- Make the pivot of a prosthetic elbow. It turns with the forearm through 134°, about 200 times a day.
- Datum: the elbow's mid-plane; everything is the same on both sides.
- Bearings: plain bronze bushes, 8 mm bore, from 0.3 to 23.2 mm out.
- Friction discs, 8.1 mm bore, from 24 to 29.1 mm.
- Forearm straps, 3.04 mm thick, from 29.1 to 32.14 mm. Their holes are 8.2 mm round with flats 6.6 mm apart, and they must drive the shaft.
- Outside each strap a disc spring and cap are drawn toward the shaft with 715 N, adjustable from the end.
- As linings wear, each strap moves up to 0.8 mm inward and must stay free to do so.
- Radial load: about 200 N, shared by the straps.
- Sweat, no seals. One per arm, 60 a year.

Stainless 303 turns cleanly and does not rust like plain steel, but its sulphur makes it pit sooner than 304 in salty sweat. Pits would wear the bushes, so look at the shaft whenever the linings are changed, and replace it if it is pitted. The running surface is ground to 7.94 mm, 0.06 mm under the bushes.

Each end has two flats, 6.4 mm apart. They make the shaft turn with the straps, so the end screws see no relative turning that could loosen them.

Wear sets the lengths. The flats begin 28.3 mm from the middle, 0.8 mm inside the strap's new position. The shaft ends at 31.34 mm, 0.8 mm short of the strap's outer face. The strap can then follow the worn lining without meeting a shoulder, and the cap never bottoms on the shaft.

An M4 thread, 8.5 mm deep, takes the screw at each end. Between the flats, 715 N over 32 mm² gives 22 MPa. At the bush, bending adds about 16 MPa: 100 N on a 7.4 mm lever from strap to bush. Both are low for this steel.

The model, in CadQuery:

```python
"""Elbow shaft. The straps float on its flats, and its end screws set the swing friction."""

import cadquery as cq

PITCH = {2: 0.4, 2.5: 0.45, 3: 0.5, 4: 0.7, 5: 0.8, 8: 1.25, 10: 1.5}
LEAD_IN = 0.3
RUN = 0.06
SHAFT_D, SHAFT_FLATS, SHAFT_SCREW, SHAFT_TAP = 8, 6.4, 4, 8.5
LINING_WEAR = 0.8
SADDLE_Y = 29.1
SADDLE_T = 3.04
SHAFT_SHOULDER, SHAFT_END = SADDLE_Y - LINING_WEAR, SADDLE_Y + SADDLE_T - LINING_WEAR


def tapped(body, end, d, depth):
    """A blind thread, with the tap drill's hole beyond it."""
    return (
        body.faces(end).workplane().hole(d, depth)
        .faces(end).workplane().hole(d - PITCH[d], depth + 3 * PITCH[d])
    )


shaft = (
    cq.Workplane("XY")
    .circle((SHAFT_D - RUN) / 2)
    .extrude(SHAFT_END, both=True)
    .edges("%CIRCLE")
    .chamfer(LEAD_IN)
)

flat_y = (SHAFT_D + SHAFT_FLATS / 2) / 2
for end in (">Z", "<Z"):
    shaft = (
        shaft.faces(end)
        .workplane()
        .pushPoints([(0, flat_y), (0, -flat_y)])
        .rect(2 * SHAFT_D, SHAFT_D - SHAFT_FLATS / 2)
        .cutBlind(-(SHAFT_END - SHAFT_SHOULDER))
    )
    shaft = tapped(shaft, end, SHAFT_SCREW, SHAFT_TAP)

result = shaft
```
